A camera aircraft stands on three legs, each made of two side members; this is the left one. 900 a year.

Datum: the leg tube's axis, x outward along it, y up, z sideways from the leg's middle plane.
- The 25 mm tube's clamps, at x = -21 and 4, take M3 screws at y = ±15.5 and present a face at z = 15.5. A 3 mm pin crosses at (-8.5, 0).
- M3 cross screws hold a 22 mm round foot at (129, -328) and a 7 mm spacer at (107, -272). Both present square faces at z = 4.5.
- Two 7 mm struts at (54, -138) and (85, -216) have ends tapped M3 and bevelled 2.7 degrees, to suit a straight slant from z = 15.5 at y = -28 to z = 4.5 at y = -260.
- The ground is at y = -339.
- Load: up to 300 N upward on the foot in a bad landing, shared by the two members.

The member has to be light and lie flat on faces at two different widths. I laser-cut it from 1.52 mm 7075 and bend it twice by 2.7 degrees, at y = -28 and -260. Above and below the bends it stays parallel to the leg's middle plane, so clamps, spacer and foot all seat squarely; between them it meets the bevelled struts.

The leg leans out 21.5 degrees, so the load bends it in its own plane. I taper it from 45 mm at the tube toward 12 mm at the foot, which keeps this stress near 50 MPa at 150 N.

Buckling sideways matters more. The longest free length, about 130 mm from the clamps to the upper strut, is some 37 mm wide and would buckle at about 450 N as a pin-ended column, against 140 N along the leg. Bending makes it worse: it reaches 15 N m midway along that length, where a pin-ended strip tips sideways at about 23 N m, or at 19 N m with the 140 N on it. By that sum the leg gives way near 360 N on the foot. In 1.21 mm sheet it would do so near 180 N, well short of 300 N, so I accept the 10 g that the thicker sheet adds to each member. I ask the right member's designer for the same 1.52 mm sheet, and whoever specifies the screws through foot and spacer for 20 mm ones: 16 mm would end flush with their locknuts. The clamps' grip may add some strength, but I don't count on it, and the leg still needs a test.

The lower end is a 19 mm round, 1.5 mm inside the foot, which keeps the metal off the ground.

The model, in CadQuery:

```python
"""Left leg plate. Two slight bends draw the plate in from the clamps to the foot."""

import math
import cadquery as cq

HALF = 15.5  # from a tube's axis to a plate, and to a clamp screw
M3 = 3.4  # clearance hole
PIN_D = 3
PAN_Z = 339
LEG_LEAN = 21.5
FOOT_D = 22
FOOT_END_D = 19
LEG_L = (PAN_Z - FOOT_D / 2) / math.cos(math.radians(LEG_LEAN))
LEG_CLAMPS = (-21, 4)
LEG_TOP_W = 45
LEG_TIP_W = 12
LEG_SPACER_AT = 232
LEG_T = 1.52  # thinner sheet would tip sideways in a bad landing
LEG_GAP, LEG_BENDS, LEG_BEND_R = 9, (-28, -260), 5
ANKLE_AT = 292  # a spacer, against a side knock at the foot
KNEE_AT = 148
LEG_SLOPE = math.degrees(math.atan2(HALF - LEG_GAP / 2, LEG_BENDS[0] - LEG_BENDS[1]))
LEG_PIN = sum(LEG_CLAMPS) / 2


def polar(r, degrees):
    return r * math.cos(math.radians(degrees)), r * math.sin(math.radians(degrees))


def turned(point, degrees):
    (c, s), (x, y) = polar(1, degrees), point
    return x * c - y * s, x * s + y * c


def clamp_screws(clamps):
    """Screw centres of clamps given as (x, y, direction of the tube)."""
    return [(x + dx, y + dy) for x, y, angle in clamps for dx, dy in (polar(HALF, angle + 90), polar(HALF, angle - 90))]


def leg_point(along, across=0):
    """A point of a leg plate: down its leaning axis from the boom, and outward of that axis."""
    return turned((across, -along), LEG_LEAN)


def leg_width(along):
    return LEG_TOP_W + (LEG_TIP_W - LEG_TOP_W) * along / LEG_L


LEG_GRIPS = [(x, 0, 0) for x in LEG_CLAMPS]
LEG_SCREWS, STRUT_SCREWS = [leg_point(LEG_L), leg_point(ANKLE_AT)], [leg_point(KNEE_AT), leg_point(LEG_SPACER_AT)]


def leg_blank():
    head = [leg_point(24, -leg_width(24) / 2), (LEG_CLAMPS[0] - 6, -HALF - 7), (LEG_CLAMPS[0] - 10, HALF + 7), (2, HALF + 22), leg_point(0, LEG_TOP_W / 2)]
    foot = cq.Workplane("XY").moveTo(*leg_point(LEG_L)).circle(FOOT_END_D / 2).extrude(2 * HALF)
    return (
        cq.Workplane("XY")
        .polyline([*head, leg_point(LEG_L, LEG_TIP_W / 2), leg_point(LEG_L, -LEG_TIP_W / 2)])
        .close()
        .extrude(2 * HALF)
        .edges("|Z")
        .edges(cq.selectors.BoxSelector((-50, -HALF - 8, 0), (50, 50, 2 * HALF)))
        .fillet(3)
        .union(foot)
        .faces(">Z")
        .workplane(origin=(0, 0, 0))
        .pushPoints(clamp_screws(LEG_GRIPS) + LEG_SCREWS + STRUT_SCREWS)
        .hole(M3)
        .pushPoints([(LEG_PIN, 0)])
        .hole(PIN_D)
    )


def toward(start, end, distance):
    share = distance / math.dist(start, end)
    return start[0] + (end[0] - start[0]) * share, start[1] + (end[1] - start[1]) * share


half_angle = math.tan(math.radians(LEG_SLOPE / 2))
inside = [(50, HALF), (LEG_BENDS[0], HALF), (LEG_BENDS[1], LEG_GAP / 2), (-PAN_Z - 10, LEG_GAP / 2)]
outside = [(y - shift * LEG_T * half_angle, z + LEG_T) for (y, z), shift in zip(inside, (0, 1, 1, 0))]

edge = cq.Workplane("YZ", origin=(-200, 0, 0)).moveTo(*inside[0])
for side, radii in (
    (inside, (LEG_BEND_R, LEG_BEND_R + LEG_T)),
    (outside[::-1], (LEG_BEND_R, LEG_BEND_R + LEG_T)),
):
    if side is not inside:
        edge = edge.lineTo(*side[0])
    for before, corner, after, radius in zip(side, side[1:], side[2:], radii):
        edge = edge.lineTo(*toward(corner, before, radius * half_angle))
        edge = edge.tangentArcPoint(toward(corner, after, radius * half_angle), relative=False)
    edge = edge.lineTo(*side[-1])
sheet = edge.close().extrude(400)

result = sheet.intersect(leg_blank())
```
